- Connects a prosthetic foot to the shin's four-screw receiver.
- Datum: centre of the wooden top face it stands on, z up, x toward the toes (mm).
- Receiver: dome of radius 25 centred at z = -9.5; four flats leaning outward by 15°, 17.5 across at the top, z = 22.7. Set screws press on the flats.
- Wood: level face about 83 x 51, with seven 90° grooves along x, 1 deep, 4 apart, centred on y = 0. They must stop rotation.
- Bolt: M10 x 1.5, class 10.9, from below on the axis, pulling 12 to 18 kN.
- Cover pins: two, 4 x 10, pressed in from below at (-27.5, 8.5) and (27.5, -8.5).
- Load: 1,470 N with 172 N m about y, two million times.
- Pool and sea water, rinsed afterwards.
- 4,000 a year. Cost counts for more than the last 50 g.

Cost outranks 50 g, so this is stainless steel 17-4PH and not a titanium alloy. The blank is forged, solution-annealed, turned from both sides and milled, then aged at 550 °C to yield at 1,000 MPa, and passivated.

Hardened 420 would miss the need for pool and sea water: it has only some 13% chromium, and a temper to 750 MPa ties part of it up in carbides, so salt and chlorine pit it in spite of rinsing, and a pit at the root of a flat can start a crack. 17-4PH has some 16% chromium and too little carbon to tie much of it up, so it withstands both as long as it is rinsed, and it still costs less than titanium.

The plate is 68 mm long, so its front edge has a 34 mm lever: 12 kN of clamp resists tipping with 408 N m, against 172. It is 38.6 mm wide, and thickens from 3.8 mm at the ends to 4.6 at the dome. Ridges 0.9 mm high under it bear on the grooves' flanks and don't touch bottom.

A hollow under the dome, 30 mm wide at its mouth and 7.5 deep, takes out weight. The thread above it is still 15 mm long, 14 between its chamfers.

Each flat ends in a groove of 2.5 mm radius, because a sharp root would crack first. Only 1.5 mm of steel is left there beside the thread. This is the spot to watch in the fatigue test.

The part in CadQuery (millimetres):

```python
"""Adapter, of stainless steel 17-4PH, aged at 550 °C and passivated."""

import math
import cadquery as cq

GROOVE_COUNT, GROOVE_PITCH, GROOVE_DEPTH = 7, 4, 1  # 90 degree vees along the top face
PLATE_D, PLATE_WIDTH = 68, 38.6
PLATE_RIM, PLATE_MIDDLE = 3.8, 4.6  # thickness at the ends and at the dome
PLATE_EDGE_R, PLATE_TAPER, PLATE_BOW_R = 2, 13, 60  # the ends' upper edge; the sides' angle and bow
DOME_R, DOME_CENTRE, DOME_FILLET = 25, -9.5, 1.5
PYRAMID_TOP, PYRAMID_ROOT = 22.7, 11.7
PYRAMID_FLATS, PYRAMID_CORNERS, PYRAMID_SLOPE = 17.5, 22, 15  # across, at the level of the top
PYRAMID_EDGE_R, NECK_R = 2.5, 2
ROOT_R, ROOT_SINK = 2.5, 0.2  # the flats end in a groove that is sunk into the shoulder
HOLLOW_D, HOLLOW_FLOOR_D, HOLLOW_DEPTH = 31, 20, 7.5  # under the dome
RIDGE_HEIGHT, RIDGE_RING_D = 0.9, 66  # serrations whose flanks bear in the keel's grooves
THREAD_D = 10
THREAD_CHAMFER = 0.5
PIN_D = 4
PINS = [(-27.5, 8.5), (27.5, -8.5)]
PIN_MOUTH_D = 5.6  # the hole's countersink, at the plate's highest level
RIDGE_BASE = 2 * GROOVE_DEPTH
GROOVE_YS = [(k - (GROOVE_COUNT - 1) / 2) * GROOVE_PITCH for k in range(GROOVE_COUNT)]
FAR = 150  # beyond every piece's side


def tan(degrees):
    return math.tan(math.radians(degrees))


def on_dome(z):
    return math.sqrt(DOME_R ** 2 - (z - DOME_CENTRE) ** 2), z


def adapter_profile():
    """Half of the adapter's turned section, as (radius, height)."""
    ring_r = RIDGE_RING_D / 2
    rim, foot, shoulder = (PLATE_D / 2, PLATE_RIM), on_dome(PLATE_MIDDLE), on_dome(PYRAMID_ROOT)
    neck = (PYRAMID_CORNERS / 2 - (PYRAMID_TOP - PYRAMID_ROOT) * tan(PYRAMID_SLOPE), PYRAMID_ROOT)
    edge = (PYRAMID_CORNERS / 2, PYRAMID_TOP)
    section = (
        cq.Workplane()
        .polyline([shoulder, neck, edge, (0, PYRAMID_TOP), (0, HOLLOW_DEPTH), (HOLLOW_FLOOR_D / 2, HOLLOW_DEPTH),
                   (HOLLOW_D / 2, -RIDGE_HEIGHT), (ring_r - RIDGE_HEIGHT, -RIDGE_HEIGHT), (ring_r, 0),
                   (PLATE_D / 2, 0), rim, foot])
        .threePointArc(on_dome((PLATE_MIDDLE + PYRAMID_ROOT) / 2), shoulder)
        .close()
    )
    profile = cq.Sketch().face(section.val())
    for corner, radius in ((rim, PLATE_EDGE_R), (foot, DOME_FILLET), (neck, NECK_R), (edge, PYRAMID_EDGE_R)):
        profile = profile.vertices(cq.selectors.NearestToPointSelector((*corner, 0))).fillet(radius).reset()
    return profile


def plate_outline():
    """The two bowed sides in plan; they run on past the plate's round ends."""
    apex = PLATE_WIDTH / 2 + PLATE_BOW_R * (1 / math.cos(math.radians(PLATE_TAPER)) - 1)
    x = PLATE_D / 2 + 5
    y = apex - x * tan(PLATE_TAPER)
    return (
        cq.Sketch()
        .polygon([(-x, -y), (0, -apex), (x, -y), (x, y), (0, apex), (-x, y), (-x, -y)])
        .vertices("<Y or >Y")
        .fillet(PLATE_BOW_R)
        .reset()
    )


def root_centre():
    """The axis (x, z) of the groove at the root of the pyramid's +x flat."""
    z = PYRAMID_ROOT - ROOT_SINK + ROOT_R
    on_flat = PYRAMID_FLATS / 2 - (PYRAMID_TOP - z) * tan(PYRAMID_SLOPE)
    return on_flat + ROOT_R / math.cos(math.radians(PYRAMID_SLOPE)), z


x, z = root_centre()
relief = (
    cq.Workplane("XZ")
    .center(x + PYRAMID_TOP * tan(PYRAMID_SLOPE), z + PYRAMID_TOP)
    .slot2D(2 * PYRAMID_TOP / math.cos(math.radians(PYRAMID_SLOPE)) + 2 * ROOT_R, 2 * ROOT_R, 90 - PYRAMID_SLOPE)
    .extrude(PLATE_WIDTH / 2, both=True)
)

serration = [(-PLATE_D / 2, -2 * RIDGE_HEIGHT), (-PLATE_D / 2, 0)]
for y in GROOVE_YS:
    serration += [(y - RIDGE_BASE / 2, 0), (y, -RIDGE_BASE / 2), (y + RIDGE_BASE / 2, 0)]
serration += [(PLATE_D / 2, 0), (PLATE_D / 2, -2 * RIDGE_HEIGHT)]

adapter = (
    cq.Workplane("XZ")
    .placeSketch(adapter_profile())
    .revolve(360, (0, 0, 0), (0, 1, 0))
    .intersect(cq.Workplane("XY").placeSketch(plate_outline()).extrude(FAR, both=True))
)
for k in range(4):
    adapter = adapter.cut(relief.rotate((0, 0, 0), (0, 0, 1), 90 * k))
adapter = adapter.cut(cq.Workplane("YZ").polyline(serration).close().extrude(FAR, both=True))

result = (
    adapter
    .copyWorkplane(cq.Workplane("XY", origin=(0, 0, PYRAMID_TOP)))
    .pushPoints([(0, 0)])
    .cskHole(THREAD_D, THREAD_D + 2 * THREAD_CHAMFER, 90)
    .copyWorkplane(cq.Workplane(cq.Plane((0, 0, HOLLOW_DEPTH), (1, 0, 0), (0, 0, -1))))
    .pushPoints([(0, 0)])
    .cskHole(THREAD_D, THREAD_D + 2 * THREAD_CHAMFER, 90, depth=1)
    .copyWorkplane(cq.Workplane("XY", origin=(0, 0, PLATE_MIDDLE)))
    .pushPoints(PINS)
    .cskHole(PIN_D, PIN_MOUTH_D, 90)
)
```
